A robot's column stands on this part and turns with it, 90° each way. Positions (x, y) in mm are from the swivel axis.

- Below: slewing ring, inner ring 472 to 544 diameter, 32 M12 screws on 505.
- Swivel gearbox from above at (393, 0): pilot 170, four M12 on a 190 square. Its pinion meshes with the ring.
- Two legs on top, centred at x −370.5 and 188.5: each six M12 at ±30 across and 0, ±160 along, and two 8 mm pins at ±120. Two windows in each leg's sole, 60 across and 80 along, centred at ±60 along, go on through this part.
- Balance rod M12 at (−133, −172); rope stud M6 at (−133, −223).
- Absorbers M36 x 1.5 at (−120, 180) and (−72, 180).
- Three M12 x 1 switches at radius 70, over a fixed flag 16 wide at (−70, 0): one marks the middle, the others trip at 90.5° each way; cables rise at (−90, 118).
- Stop dogs and a cable hub are welded underneath.
- In stops: 13.6 kN m of torque, about 14 kN m of tipping.
- 12 a year.

Nearly everything here screws into one plate, so its thickness follows from the threads: 25 mm gives M12 about twice its diameter. It is S235, laser-cut, which also takes the welded dogs and hub.

The pinion's mesh depends on the 393 mm between ring and gearbox. Welding would pull that out, so the ring's seat, 1 mm deep, and the 170 pilot are milled afterwards in one set-up.

At about 38 kN a screw, the ring's 32 screws hold 32 x 38 x 0.15 x 0.2525 = 46 kN m by friction, over three times the stop's torque.

The legs are screwed from below. Their screw heads are sunk 14 mm, and 11 mm of plate stays under each. The two at (218.5, ±160) set that depth, as they lie partly over the ring, where its seat takes 1 mm: sunk 13 mm, their 12 mm heads would come just flush with the seat, with no gap, and one sunk a little shallow would hold the ring off. At 14 mm they have 1 mm free, and all twelve are bored to the one depth. The pins fix the legs' places.

The outline follows the ring at the sides, and reaches out to the gearbox at one end and the far leg at the other. A 180 x 40 slot lets the flat bundle of cables through.

CAD program (CadQuery, mm):

```python
"""Turntable."""

import math
import cadquery as cq

SWIVEL_TRIP = 90.5
PITCH = {3: 0.5, 4: 0.7, 5: 0.8, 6: 1, 8: 1.25, 10: 1.5, 12: 1.75, 16: 2, 24: 3}
CORE = {3: 2.5, 4: 3.3, 5: 4.2, 6: 5, 8: 6.8, 10: 8.5, 12: 10.2, 16: 14, 24: 21}
CLEAR = {3: 3.4, 4: 4.5, 5: 5.5, 6: 6.6, 8: 9, 10: 11, 12: 13.5, 16: 17.5, 24: 25}
SINK = {5: 9.5, 6: 11, 8: 14, 10: 18, 12: 20}
PINIONS = {"traverse": (2, 43, 25, 8, 44, 6, 30, 55, 6, 20), "slide": (2, 32, 25, 8, 44, 6, 30, 55, 6, 20),
           "reach": (2, 32, 20, 6, 38, 5, 22, 46, 5, 17), "swivel": (6, 26, 55, 16, 90, 7, 38, 76, 8, 31)}
SWIVEL_PILOT = 170
SWIVEL_BOLTS = 190
DRIVE_PIN = 8
BUFFERS = {"large": (45, 246, 145, 75, 2000, 57, 10), "long": (36, 189, 108, 50, 750, 45, 7),
           "short": (36, 108, 83, 25, 350, 45, 7), "small": (20, 120, 80, 25, 125, 25, 6)}
FLAG = (40, 16)
SPIRAL_RADII = (208, 118)
RING_TEETH = 105
RING_RACE = 544
RING_INNER_BOLTS = 505
RING_INNER_ANGLES = [(k + 0.5) * 360 / 32 for k in range(32)]
RING_SEAT = 1
INNER_SEAT = (470, RING_RACE + 0.1)
TURNTABLE_T, TURNTABLE_R = 25, 335
TURNTABLE_OUTLINE = [(-435, -240), (-20, -355), (530, -135), (530, 135), (-20, 355), (-435, 240)]
TURNTABLE_PORT, TURNTABLE_PORT_X, SWIVEL_SWITCH_R = (180, 40, 15), -90, 70
LEG_T = 110
LEG_SKIN = 4
LEG_PLATE_T = 5
NEAR_LEG = 133
FAR_LEG = -315
LEG_SCREWS = [(x, y) for x in (-30, 30) for y in (-160, 0, 160)]
LEG_SINK = 14  # two of the heads lie partly over the ring, and stay 1 clear of it
LEG_PINS = [(0, -120), (0, 120)]
LEG_WINDOW, LEG_WINDOWS = (60, 80, 15), (-60, 60)  # through sole and turntable
WEB_Y = 175
WEB_T = 10
Y_BUFFER_X = (-120, -72)
BALANCE_AT = (-133, -172)
SHEAVE_D = 102
ROPE_STUD = (6, 12)
BOTH = (-1, 1)
SWIVEL_DRIVE_X = PINIONS["swivel"][0] * (RING_TEETH + PINIONS["swivel"][1]) / 2
LEG_ROOM = LEG_T - LEG_PLATE_T - LEG_SKIN
LEG_MIDDLES = (FAR_LEG - LEG_PLATE_T - LEG_ROOM / 2, NEAR_LEG + LEG_PLATE_T + LEG_ROOM / 2)
Y_BUFFERS = [(x, WEB_Y + WEB_T / 2) for x in Y_BUFFER_X]  # the two absorbers
ROPE_ENDS = [(BALANCE_AT[0], BALANCE_AT[1] + side * SHEAVE_D / 2) for side in BOTH]  # only the first is on the turntable
SWIVEL_SWITCHES = [180 + k * (SWIVEL_TRIP + math.degrees(math.asin(FLAG[1] / 2 / SWIVEL_SWITCH_R))) for k in (-1, 0, 1)]


def grid(dx, dy, x=0, y=0):
    return [(x + i * dx / 2, y + j * dy / 2) for i in BOTH for j in BOTH]


def circle_of(d, angles):
    return [(d / 2 * math.cos(math.radians(a)), d / 2 * math.sin(math.radians(a))) for a in angles]


def slab(w, h, r, spots):
    return cq.Workplane("XY").pushPoints(spots).rect(w, h).extrude(TURNTABLE_T).edges("|Z").fillet(r)


def under_legs(spots):
    return [(middle + x, y) for middle in LEG_MIDDLES for x, y in spots]


ring_seat = cq.Workplane("XY").circle(INNER_SEAT[1] / 2).circle(INNER_SEAT[0] / 2).extrude(RING_SEAT)
stud_depth = ROPE_STUD[1] + 2

result = (
    cq.Workplane("XY")
    .polyline(TURNTABLE_OUTLINE)
    .close()
    .extrude(TURNTABLE_T)
    .edges("|Z and (<X or >X)")
    .fillet(20)
    .edges("|Z and (<Y or >Y)")
    .fillet(TURNTABLE_R)
    .cut(ring_seat)
    .cut(slab(*TURNTABLE_PORT, [(TURNTABLE_PORT_X, SPIRAL_RADII[1])]))
    .faces(">Z")
    .workplane(origin=(0, 0, 0))
    .pushPoints([(SWIVEL_DRIVE_X, 0)])
    .hole(SWIVEL_PILOT)  # milled with the ring's seat, which fixes the mesh
    .pushPoints(circle_of(RING_INNER_BOLTS, RING_INNER_ANGLES) + grid(SWIVEL_BOLTS, SWIVEL_BOLTS, SWIVEL_DRIVE_X) + [BALANCE_AT])
    .hole(12)
    .pushPoints(circle_of(2 * SWIVEL_SWITCH_R, SWIVEL_SWITCHES))
    .hole(12)
    .pushPoints(Y_BUFFERS)
    .hole(BUFFERS["short"][0])
    # blind thread, drilled three pitches deeper
    .pushPoints(ROPE_ENDS[:1])
    .hole(ROPE_STUD[0], stud_depth)
    .pushPoints(ROPE_ENDS[:1])
    .hole(CORE[ROPE_STUD[0]], stud_depth + 3 * PITCH[ROPE_STUD[0]])
    .pushPoints(under_legs(LEG_SCREWS))
    .hole(CLEAR[12])
    .cut(cq.Workplane("XY").pushPoints(under_legs(LEG_SCREWS)).circle(SINK[12] / 2).extrude(LEG_SINK))
    .pushPoints(under_legs(LEG_PINS))
    .hole(DRIVE_PIN)
    .cut(slab(*LEG_WINDOW, under_legs([(0, y) for y in LEG_WINDOWS])))
)
```
